Please design the base of a desktop robot arm. Datum: the arm's vertical turning axis, x forwards.

Four M4 posts carry the arm, at 0, 90, 180 and 270° on a 99 mm circle, with a nut above and below the base. Discs of 120 mm diameter hang low over the base. The feet are bought 8 mm spacers, tapped M3 through. Four M3 pillars (45 mm apart in x, at y = ±27 mm) carry a circuit board, and a rectifier has one M3 hole at y = 27 mm. Both must be adjustable along x, between 80 and 180 mm.

Arm and load weigh 0.54 kg, centred up to 212 mm ahead; 0.48 kg more stands on the axis. The arm also turns 90° to either side and swings over backwards, which brings that centre up to 233 mm aside or behind. It must not tip forwards. Owners may also screw it to a board through the feet, from above. It sits indoors, under bare electronics, in a 320 x 180 mm tray. We need 3,000 a year and will pay for no tool.

With electronics on top and no tool allowed, I choose 4.5 mm cast acrylic, cut by laser: it insulates, and one cut gives outline and holes.

The outline is a disc of 80 mm radius with a 120 mm wide tongue that ends at x = 205 mm, 285 x 160 mm in all. The front feet stand at x = 195 mm. There 0.54 × (212 − 195) = 9 kg mm tips the arm and 0.48 × 195 = 94 holds it.

Aside and behind, the loose base does tip under the stretched arm. The feet stand only 73 mm out there: 0.54 × (233 − 73) = 86 kg mm tips it and 0.48 × 73 = 35 holds it. Plate and electronics, 0.24 kg centred 75 mm ahead, add 0.24 × (75 + 73) = 36 behind and less aside. The tray has no room for a plate wide enough. So before the arm stretches out to those sides, the base must be screwed to a board that carries all the feet and reaches 150 mm from the axis aside and behind; there 0.54 × (233 − 150) = 45 tips it and 0.48 × 150 = 72 holds it. The board is the owner's, for it is too wide for the tray: a rectangle of 12 mm plywood, 355 x 300 mm, that ends level with the tongue. M3 x 20 screws replace the short ones in four feet, the two abreast of the axis and the two at the front, and run on through the board. Their nuts are sunk 8 mm into its underside, or it would stand on them and not on its edges. The owner's instructions must give all this, and forbid stretching the arm aside or behind on the loose base.

Seven feet lie on a 73 mm radius, where 5.6 mm screw heads clear the discs by 10 mm, so a driver reaches them from above. Four more stand under the tongue.

Two slots, 3.2 mm wide, run from x = 78 to 184 mm at y = ±27 mm and take pillars and rectifier anywhere along them. The inner corners between disc and tongue are rounded to 5 mm, because acrylic cracks from sharp notches. A 42 mm centre hole and four ovals complete the cut.

The part in FreeCAD (millimetres):

```python
"""Base plate."""

import math
import FreeCAD as App
import Part
from FreeCAD import Vector

M3_HOLE = 3.2
M4_HOLE = 4.4
PLATE_T, PLATE_R, PLATE_END, TONGUE_W, PLATE_CORNER = 4.5, 80, 205, 120, 5
PLATE_HOLE, OVAL_AT, OVAL_L, OVAL_W = 42, 50, 20, 10
SLOT_FROM, SLOT_TO, SLOT_Y = 78, 184, 27
FOOT_CIRCLE_R = 73
FOOT_X = (113, 195)
FOOT_Y = 51.5
BEARING_D = 95
POST_R = (BEARING_D + 4) / 2

Z = Vector(0, 0, 1)


def ring_of(radius, start=0, count=4, step=90, centre=(0, 0)):
    """Points at even steps on a circle."""
    turns = [math.radians(start + k * step) for k in range(count)]
    return [(centre[0] + radius * math.cos(a), centre[1] + radius * math.sin(a)) for a in turns]


def prism(edges):
    """A closed profile on the XY plane, raised to the plate's thickness."""
    return Part.Face(Part.Wire(edges)).extrude(Vector(0, 0, PLATE_T))


POSTS = ring_of(POST_R)
# The feet at y = ±73 and at x = 195 also take the longer screws into the owner's board.
FEET = ring_of(FOOT_CIRCLE_R, 45, 7, 45) + [(x, s * FOOT_Y) for x in FOOT_X for s in (-1, 1)]

# Centres of the rounded corners: where the tongue leaves the disc, and at its end
half_w = TONGUE_W / 2
neck_y = half_w + PLATE_CORNER
neck_x = math.sqrt((PLATE_R + PLATE_CORNER) ** 2 - neck_y ** 2)
neck_angle = math.degrees(math.atan2(neck_y, neck_x))
end_x = PLATE_END - PLATE_CORNER
end_y = half_w - PLATE_CORNER

plate = prism([
    Part.makeCircle(PLATE_R, Vector(0, 0, 0), Z, neck_angle, 360 - neck_angle),
    Part.makeCircle(PLATE_CORNER, Vector(neck_x, -neck_y, 0), Z, 90, 180 - neck_angle),
    Part.makeLine(Vector(neck_x, -half_w, 0), Vector(end_x, -half_w, 0)),
    Part.makeCircle(PLATE_CORNER, Vector(end_x, -end_y, 0), Z, 270, 360),
    Part.makeLine(Vector(PLATE_END, -end_y, 0), Vector(PLATE_END, end_y, 0)),
    Part.makeCircle(PLATE_CORNER, Vector(end_x, end_y, 0), Z, 0, 90),
    Part.makeLine(Vector(end_x, half_w, 0), Vector(neck_x, half_w, 0)),
    Part.makeCircle(PLATE_CORNER, Vector(neck_x, neck_y, 0), Z, 180 + neck_angle, 270),
])

cuts = [Part.makeCylinder(PLATE_HOLE / 2, PLATE_T)]

oval = prism([Part.Ellipse(Vector(OVAL_AT, 0, 0), OVAL_L / 2, OVAL_W / 2).toShape()])
cuts += [oval.rotated(Vector(0, 0, 0), Z, 45 + k * 90) for k in range(4)]

slot_r = M3_HOLE / 2
x1, x2 = SLOT_FROM + slot_r, SLOT_TO - slot_r
for y in (-SLOT_Y, SLOT_Y):
    cuts.append(prism([
        Part.makeLine(Vector(x1, y - slot_r, 0), Vector(x2, y - slot_r, 0)),
        Part.makeCircle(slot_r, Vector(x2, y, 0), Z, -90, 90),
        Part.makeLine(Vector(x2, y + slot_r, 0), Vector(x1, y + slot_r, 0)),
        Part.makeCircle(slot_r, Vector(x1, y, 0), Z, 90, 270),
    ]))

cuts += [Part.makeCylinder(M4_HOLE / 2, PLATE_T, Vector(x, y, 0)) for x, y in POSTS]
cuts += [Part.makeCylinder(M3_HOLE / 2, PLATE_T, Vector(x, y, 0)) for x, y in FEET]

result = plate.cut(cuts)
Part.show(result)
```
